The cabinet under a solvent bench has two sliding steel doors. This part carries and guides their lower edges and stops them at both ends of their travel.

- Datum: middle of the doorway, inside face of the front sheet, top of the 38 mm square tube that lies directly behind that sheet. The part sits on the tube.
- Doors: each 458 mm wide, 2 mm thick and up to 2.1 kg. They run 10 and 17 mm behind the sheet, with their lower edges 8 mm above the tube.
- Shut, the front door is centred 225 mm to the left and the rear one 225 mm to the right. Each slides 400 mm towards the other.
- A door lifted 5 mm must swing out over this part.
- Room: 1,317 mm between posts, and 40 mm from the sheet back to a drip pan.
- Fixing: four M5 rivet nuts in the top of the tube, 28 mm behind the sheet, 140 and 420 mm to each side of the middle.
- Drips of acetone, isopropanol and NMP, 15 to 35 °C.
- 40 a year.

Two steel edges have to slide by hand without grease, where solvent may drip. UHMW-PE is slippery and withstands all three liquids. The plain grade insulates, however: it leaves the steel doors unearthed, and they could spark in solvent vapour. The track is therefore made of static-dissipative UHMW-PE with a volume resistivity of at most 1 megohm metre, so that no more than 100 megohms lie between door and tube. Through the 8 mm under a door's edge of 458 x 2 mm it comes to about 9 megohms, and to 87 if only a tenth of the edge touches. Paint would insulate the doors again, so their designer is asked to leave the lowest 4 mm of each door, which stands in the groove, bare on both faces and the edge. At 40 a year the track is routed from sheet, which needs no mould.

The strip is 940 x 38 x 12 mm. Its grooves are 4 mm deep, so the doors run at the required 8 mm, and a door lifted 5 mm clears the top by 1 mm. They are 3 mm wide for 2 mm doors, and a 4 mm web stands between them.

The cutter leaves round groove ends, and these are the stops: a door's corners meet the curve. Each groove is therefore about 859 mm long, slightly more than the 458 mm door plus 400 mm of travel. The grooves are offset 25 mm to the left and right to suit the two shut positions.

Four 6.6 mm holes take M5 screws into the tube. They lie 28 mm behind the sheet, where the screw heads clear the rear door by 5 mm.

CAD program (CadQuery, mm):

```python
"""Lower track, of static-dissipative UHMW-PE. Its origin lies 19 mm behind the brief's datum; y points to the back."""

from math import sqrt
import cadquery as cq

PLATE = 2
CLEAR = {4: 4.5, 5: 5.5, 6: 6.6, 12: 12.5, 16: 16.5, 22: 22.5, 63: 63.5}
TUBE = 38
FOOT_PLATE, FOOT_Z = (60, TUBE, 16), 20
RAIL_ZS = (FOOT_Z + FOOT_PLATE[2] + TUBE / 2, 384)
POST_L = RAIL_ZS[1] - RAIL_ZS[0] - TUBE
TRACK = (940, TUBE, 12)
GROOVE_W = 3
GROOVE_DEPTH = 4
GROOVE_YS = (-9, -2)
TRACK_HOLES = [(x, 9) for x in (-420, -140, 140, 420)]
DOOR = (458, POST_L - 2 * (TRACK[2] - GROOVE_DEPTH), PLATE)
DOOR_X, DOOR_TRAVEL = 225, 400  # from the middle to a shut door's centre, and each door's travel
GROOVE_L = DOOR[0] + DOOR_TRAVEL - sqrt(GROOVE_W ** 2 - DOOR[2] ** 2)
LOWER_GROOVES = [(s * (DOOR_X - DOOR_TRAVEL / 2), y) for s, y in zip((-1, 1), GROOVE_YS)]
grooves = LOWER_GROOVES
depth = GROOVE_DEPTH

# The round groove ends stop the doors at their corners
result = (
    cq.Workplane("XY")
    .box(*TRACK, centered=(True, True, False))
    .faces(">Z")
    .workplane(origin=(0, 0, TRACK[2]))
    .pushPoints(grooves)
    .slot2D(GROOVE_L + GROOVE_W, GROOVE_W)
    .cutBlind(-depth)
    .faces(">Z")
    .workplane(origin=(0, 0, TRACK[2]))
    .pushPoints(TRACK_HOLES)
    .hole(CLEAR[6])
)
```
